- Holds one guide roller of a lift carriage against a square mast.
- Datum: the flat face of the carriage's end plate, on which it stands. The roller's axis is parallel to that face, 26 from it.
- Roller: 40 diameter, on a bought stud whose M12 shank is 26 long and 1 off centre. Turning the stud sets the roller on the mast. The shank's axis is 25 from the end plate.
- A lock nut, 14.4 high, goes on the shank behind.
- The mast's face touches the roller's tread, so nothing else may stand out that far.
- The end plate's opening for the mast has its edge 5 mm from the mast's face.
- The mast pushes the roller away with up to 2.2 kN, 11 in front of the lug's face.
- 3,840 a year.

The roller hangs on one side of a single plate, which leaves its nut free for setting. The shank fixes the thickness: 26 less 14.4 of nut leaves 11.6, and a 10 mm plate keeps 1.6 of thread showing.

The width is 36, so each edge lies 2 mm behind the 40 mm roller's tread. Even with the stud turned fully to one side, 1 mm is left to the mast. The foot overhangs the edge of the end plate's opening by 3 mm, so 33 mm of it is carried; the weld runs along both faces and the far edge, and leaves the edge toward the mast bare. Bending at the foot is 2,200 × 26 / (10 × 33² / 6) = 32 MPa. The load also acts 11 + 5 = 16 mm from the lug's middle plane and twists the foot: 2,200 × 16 / (0.27 × 33 × 10²) = 40 MPa of shear. S235 yields at 235 MPa, or 136 MPa in shear, so the lug holds.

The hole is 12.2, for a close fit on the shank, and the plate is 44 high, which leaves 13 mm over the hole. S235 welds straight to the end plate. At 3,840 a year a small laser-cut rectangle nests well, and only the hole is finished by drill.

The model, in build123d:

```python
"""Guide lug. It lies flat: the end plate's face is y = 0, and the roller is on the side of z = 0."""

from build123d import *

GUIDE_DROP = 26
GUIDE_LUG = (36, 44, 10)
GUIDE_THROW = 1
Z = Vector(0, 0, 1)
CUT = Mode.SUBTRACT


def holes(d, points, way=Z, start=-1, length=40):
    """Holes along way; a point gives the two other coordinates, in the order x, y, z."""
    k = [abs(v) for v in way].index(1)
    add([Solid.make_cylinder(d / 2, length, Plane(origin=(*p[:k], start, *p[k:]), z_dir=way)) for p in points], mode=CUT)


def slab(w, h, r, z0, z1, at=(0, 0), mode=Mode.ADD, plane=Plane.XY):
    """A rectangle with rounded corners, from z0 to z1."""
    with BuildSketch(plane.offset(z0)) as outline:
        with Locations(at):
            RectangleRounded(w, h, r) if r else Rectangle(w, h)
    extrude(outline.sketch, amount=z1 - z0, mode=mode)


with BuildPart() as part:
    slab(*GUIDE_LUG[:2], 1, 0, GUIDE_LUG[2], at=(0, GUIDE_LUG[1] / 2))
    holes(12.2, [(0, GUIDE_DROP - GUIDE_THROW)])

result = part.part
```
